The last link of a kitchen robot arm needs a body that joins the wrist's output to the tool flange and holds sockets, a push button and a status light. Heights count from its rear face. There a ring centres with a Ø62 collar 3 mm long, with eleven M3 screws on Ø72 every 30° from 45° and a Ø3 dowel at 15°. At 42 mm sits the tool flange: Ø66 spigot, four M3 screws on Ø72.8 at 45° and every 90°, and a Ø4 dowel at 0°. An opal ring, Ø79.6 inside and Ø83 outside, lies just under the flange, 4.9 mm high, fed by eight Ø3 light pipes at 38.6 mm, at 22.5° and every 45°. Two M10 × 0.75 sockets at -67.5° and -22.5° and an M12 × 0.75 button at 112.5° sit at 22 mm. A Ø62 circuit board lies inside. The wrist turns with up to 54 N m; 800 a year, IP54.

With a round seat at each end and a board of Ø62 inside, the natural start is thick 6061-T6 tube, turned, then drilled from both ends and round its wall, and painted.

Outside it is Ø83, flush with the light ring. The bore is Ø66, which takes the flange's spigot and clears the board. At the rear it narrows to Ø62 over 10 mm, which centres the ring and gives its screws enough metal.

The 8.5 mm wall lets sockets and button screw straight into it. Each has a flat spot face, 2 mm deep, for its sealing ring. A step at 37 mm, turned to Ø79.4, carries the light ring. The remaining wall there is 6.7 mm, and the flange's M3 threads run down its middle. The light pipes' holes stay 22.5° away from those threads.

CAD program (CadQuery, mm):

```python
"""End housing. z runs toward the tool flange; the rear face lies at z = 58, so a height in the brief is z - 58."""

import cadquery as cq

EDGE = 0.3  # broken edge
LEAD = 0.5  # lead-in
BOLTS = 12  # places in the ring's circle: eleven screws and a dowel
PITCH = {3: 0.5}


class SMALL:
    """Sizes of the arm's wrist joints. This housing uses only mouth, band, ring, pilot_r, ring_bolt_r, bolt, ring_screw, ring_seat and pad."""

    mouth = 50
    band, ring = 5.5, 2.5
    # ring and output flange
    pilot_r, ring_bolt_r = 31, 36
    bolt = 3
    ring_screw = 10
    ring_seat, pad = 54, 10


END_R, END_BORE_R, LIGHT_Z, LIGHT_R = 41.5, 33, (95, 100), 39.8
END_BOLT_R = 36.4
PORT_Z = 80
PORT_FACE = 39.5
DOWEL_D = 4
DOWEL_PROUD = 5
PORTS, BUTTON_AT = (-67.5, -22.5), 112.5  # the button is on the far side
LAMPS = [22.5 + 45 * k for k in range(8)]
PIPE_D = 3


def tapped(m, depth):
    """Diameters and depths of a blind thread and its drilled hole."""
    return [(m, depth), (m - PITCH[m], depth + 2.5 * PITCH[m])]


def reamed(d, depth):
    """Diameters and depths of a blind dowel hole and its drilled hole."""
    return [(d, depth), (d - 0.2, depth + 1)]


def radial(r, angle, z, d, depth):
    """A cutter that enters the wall at radius r and runs toward the axis."""
    return (
        cq.Workplane("YZ", origin=(r + 0.2, 0, z))
        .circle(d / 2)
        .extrude(-(depth + 0.2))
        .rotate((0, 0, 0), (0, 0, 1), angle)
    )


def ring_face(s):
    """The z of the housing's rear face, where the wrist's ring seats."""
    return s.mouth + s.band + s.ring


z, seat_r = ring_face(SMALL), LIGHT_R - 0.1
rear = cq.Workplane("XY", origin=(0, 0, z))
front = cq.Workplane("XY", origin=(0, 0, LIGHT_Z[1]))

piece = (
    cq.Workplane("XZ")
    .polyline([
        (SMALL.pilot_r, z + LEAD),
        (SMALL.pilot_r + LEAD, z),
        (END_R - EDGE, z),
        (END_R, z + EDGE),
        (END_R, LIGHT_Z[0]),
        (seat_r, LIGHT_Z[0]),
        (seat_r, LIGHT_Z[1] - EDGE),
        (seat_r - EDGE, LIGHT_Z[1]),
        (END_BORE_R + EDGE, LIGHT_Z[1]),
        (END_BORE_R, LIGHT_Z[1] - EDGE),
        (END_BORE_R, z + SMALL.pad),
        (SMALL.pilot_r, z + SMALL.pad),
    ])
    .close()
    .revolve(360, (0, 0), (0, 1))
)

# ring screws and dowel
step = 360 / BOLTS
grip = SMALL.ring_screw - (z - SMALL.ring_seat)
for d, depth in tapped(SMALL.bolt, grip + 1.5 * PITCH[SMALL.bolt]):
    piece = (
        piece.copyWorkplane(rear)
        .polarArray(SMALL.ring_bolt_r, 1.5 * step, 360 - 2 * step, BOLTS - 1)
        .circle(d / 2)
        .cutBlind(depth)
    )
for d, depth in reamed(SMALL.bolt, 1.5 * SMALL.bolt):
    piece = (
        piece.copyWorkplane(rear)
        .polarArray(SMALL.ring_bolt_r, step / 2, 360, 1)
        .circle(d / 2)
        .cutBlind(depth)
    )

# flange screws and dowel
for d, depth in tapped(3, 7):
    piece = (
        piece.copyWorkplane(front)
        .polarArray(END_BOLT_R, 45, 360, 4)
        .circle(d / 2)
        .cutBlind(-depth)
    )
for d, depth in reamed(DOWEL_D, DOWEL_PROUD):
    piece = (
        piece.copyWorkplane(front)
        .pushPoints([(END_BOLT_R, 0)])
        .circle(d / 2)
        .cutBlind(-depth)
    )

# sockets and button, each with a flat seat
wall = END_R - END_BORE_R
for angle, d, head_d in [(a, 10, 14) for a in PORTS] + [(BUTTON_AT, 12, 15)]:
    piece = piece.cut(radial(END_R, angle, PORT_Z, d, wall + 1))
    piece = piece.cut(radial(END_R, angle, PORT_Z, head_d, END_R - PORT_FACE))

# light windows
for angle in LAMPS:
    piece = piece.cut(radial(LIGHT_R, angle, LIGHT_Z[0] + 1.6, PIPE_D, LIGHT_R - END_BORE_R + 0.5))

result = piece
```
